Two needles share one lift, and either can be set high (parked) or low (working). Design the body that guides them. Datum: centre x; mounting face y = 0, forward positive; lower screws z = 0.

- Mount: posts x ±23.2-30, z -3 to 23, M2 at ±26.5, z 0 and 16. A catch swings 0.5 behind the face.
- Each needle, 0.8 mm, at x = ±2.4, y = 7, bends outward into a tube. Its nylon carrier is 3.2 thick: a nose 3 wide, rear edges bevelled 1 x 45°, reaches 10.3 below the bend; a shoe, x 6.5-10, reaches 18 above; a rear rib, 2 wide at x = 7.5, starts 3 above, and its lowest 4 mm reach 1.6 behind the face, for the catch to take.
- Bends: working z = -14.7; parked 20.5 left, 11.5 right.
- M3 spring plungers, 5 long, 1.6 mm pins, hold both settings; slip near 1.5 N.

Carriers go in from above. Wet needles touch nothing. Labware reaches z = -26. Ethanol. 100 yearly.

The working needle must return to the same line each time, yet slide freely in between. So each carrier runs in a slit 3.3 mm wide, and only at the bottom does its bevelled nose enter a vee with 0.03 mm of play. The lower plunger, at z = -21, presses the nose into that vee.

The stop is the end of a 2.1 mm slot for the rib, at z = -11.7. The upper plungers, at x = ±7.5 and z = 25.5, meet the shoe of either parked carrier, although the two park at different heights.

The guide is 20 mm wide and ends at z = -25. Its slits are open at the sides for the tubes, and a 1.4 mm web between them ties front to back. Wings 3 mm thick reach the posts; nothing stands behind the mounting face.

I mill it from 6061, which takes fine threads. The vees are broached through drilled holes: an end mill reaches their flanks from below, but leaves its radius in the rear corners, and the nose would ride on that. Anodising resists ethanol and wear.

CAD program (CadQuery, mm):

```python
"""Needle holder. Each shuttle slides in a slit of the guide. The upper plunger holds it parked; drawn, the lower one presses its nose into a vee, and it slips at about 1.5 N.

A shuttle is a needle's carrier, and is drawn when its needle works. Here y runs to the rear: the mounting face is at y = 85, and the lower screws are at z = 161.5.
"""

import cadquery as cq

SIDES = (-1, 1)
WING_HALF, WING_Y, WING_Z, WING_TOP = 30, (82, 85), (158.5, 184.5), 189.5
GUIDE_HALF, GUIDE_Y, GUIDE_Z, GUIDE_BLEND, WINDOW_HALF, WINDOW_Z = 10, 73, (136.5, 200), 1.5, 6.4, 145
NEEDLE_X = 2.4
NEEDLE_Y = 78
DRAWN_LEG_Z = 146.8
SLIT_Y, SLIT_X, SLIT_Z, SLIT_R = (76.35, 79.65), 0.7, 142, 14
SHUTTLE_T = 3.2
NOSE_W = 3
NOSE_BEVEL = 1
RIB_X = 7.5
RIB_SLOT = 2.1
TAPPET_Z = (3, 7)
VEE_W, VEE_FRONT, VEE_PLAY = 3.5, 76, 0.03  # a shuttle's nose seats in the vee; the bare needle passes 0.9 clear of everything
DETENT_D = 3
DETENTS = [(s * x, z) for x, z in ((NEEDLE_X, 140.5), (RIB_X, 187)) for s in SIDES]
WING_SCREWS = [(s * 26.5, z) for s in SIDES for z in (161.5, 177.5)]  # ISO7045 M2x8
CLEARANCE = 2.2


def front(y):
    """Sketch plane at y: x, z. It extrudes to the front."""
    return cq.Workplane("XZ", origin=(0, y, 0))


def both_sides(*corners):
    """The corners of a right half, and their mirror images."""
    return [*corners, *((-x, y) for x, y in reversed(corners))]


def size(limits):
    return limits[1] - limits[0]


def middle(limits):
    return (limits[0] + limits[1]) / 2


def round_corners(body, radius, *corners):
    """Rounds the edges along y at these x, z corners, on both sides."""
    def at_corner(edge):
        c = edge.Center()
        return any(abs(abs(c.x) - x) < 0.01 and abs(c.z - z) < 0.01 for x, z in corners)

    return body.edges("|Y").filter(at_corner).fillet(radius)


def vee_corners():
    """A guide's section in x and y, about its needle: the two flanks take the bevels of a shuttle's nose."""
    apex, back = SHUTTLE_T / 2 - NOSE_BEVEL + NOSE_W / 2 + VEE_PLAY, SLIT_Y[1] - NEEDLE_Y
    return both_sides((VEE_W / 2, VEE_FRONT - NEEDLE_Y), (VEE_W / 2, apex - VEE_W / 2), (apex - back, back))


top = GUIDE_Z[1]

# the wings, and the back of the guide
wings = (
    front(WING_Y[1])
    .polyline(both_sides((GUIDE_HALF, GUIDE_Z[0]), (GUIDE_HALF, WINDOW_Z + 1), (WING_HALF - 7, WING_Z[0]), (WING_HALF, WING_Z[0]),
                         (WING_HALF, WING_TOP), (GUIDE_HALF, WING_TOP), (GUIDE_HALF, top)))
    .close()
    .extrude(size(WING_Y))
)
wings = round_corners(wings, 1, (GUIDE_HALF, GUIDE_Z[0]), (WING_HALF, WING_Z[0]), (WING_HALF, WING_TOP))
wings = round_corners(wings, 4, (GUIDE_HALF, WINDOW_Z + 1), (WING_HALF - 7, WING_Z[0]))
wings = round_corners(wings, 2.2, (GUIDE_HALF, WING_TOP))

# the guide's front edges are rounded
blended = (
    cq.Workplane("XY", origin=(0, 0, GUIDE_Z[0]))
    .moveTo(0, middle((GUIDE_Y, WING_Y[0])))
    .rect(2 * GUIDE_HALF, WING_Y[0] - GUIDE_Y)
    .extrude(size(GUIDE_Z))
    .edges("|Z and <Y")
    .fillet(GUIDE_BLEND)
)
guide = (
    front(WING_Y[0])
    .moveTo(0, middle(GUIDE_Z))
    .rect(2 * GUIDE_HALF, size(GUIDE_Z))
    .extrude(WING_Y[0] - GUIDE_Y)
    .edges("|Y and <Z")
    .fillet(1)
    .intersect(blended)
)

window = (
    front(SLIT_Y[1])
    .moveTo(0, middle((WINDOW_Z, WING_Z[1])))
    .rect(2 * WINDOW_HALF, WING_Z[1] - WINDOW_Z)
    .extrude(SLIT_Y[1] - GUIDE_Y)
    .edges("|Y")
    .fillet(2.2)
)
holder = wings.union(guide).cut(window)

# a web between the two slits ties the front bars to the back
slit = (
    front(SLIT_Y[1])
    .polyline([(SLIT_X, top), (SLIT_X, SLIT_Z), (SLIT_X + 2 * SLIT_R, SLIT_Z), (SLIT_X + 2 * SLIT_R, top)])
    .close()
    .extrude(size(SLIT_Y))
)
slit = round_corners(slit, SLIT_R, (SLIT_X, SLIT_Z))
holder = holder.cut(slit).cut(slit.mirror("YZ"))

for s in SIDES:
    vee = (
        cq.Workplane("XY", origin=(s * NEEDLE_X, NEEDLE_Y, GUIDE_Z[0]))
        .polyline(vee_corners())
        .close()
        .extrude(WINDOW_Z - GUIDE_Z[0])
    )
    holder = holder.cut(vee)

# a shuttle's rib runs in each slot, and stops on its end
slot_end = DRAWN_LEG_Z + TAPPET_Z[0]
rib_slots = (
    front(WING_Y[1])
    .pushPoints([(s * RIB_X, top) for s in SIDES])
    .slot2D(2 * (top - slot_end), RIB_SLOT, 90)
    .extrude(WING_Y[1] - SLIT_Y[1])
)
holder = holder.cut(rib_slots)

# clearance holes for the wing screws, and detent threads that open into the vees and slits
wing_holes = front(WING_Y[1]).pushPoints(WING_SCREWS).circle(CLEARANCE / 2).extrude(size(WING_Y))
detent_holes = front(NEEDLE_Y).pushPoints(DETENTS).circle(DETENT_D / 2).extrude(NEEDLE_Y - GUIDE_Y)

result = holder.cut(wing_holes).cut(detent_holes)
```
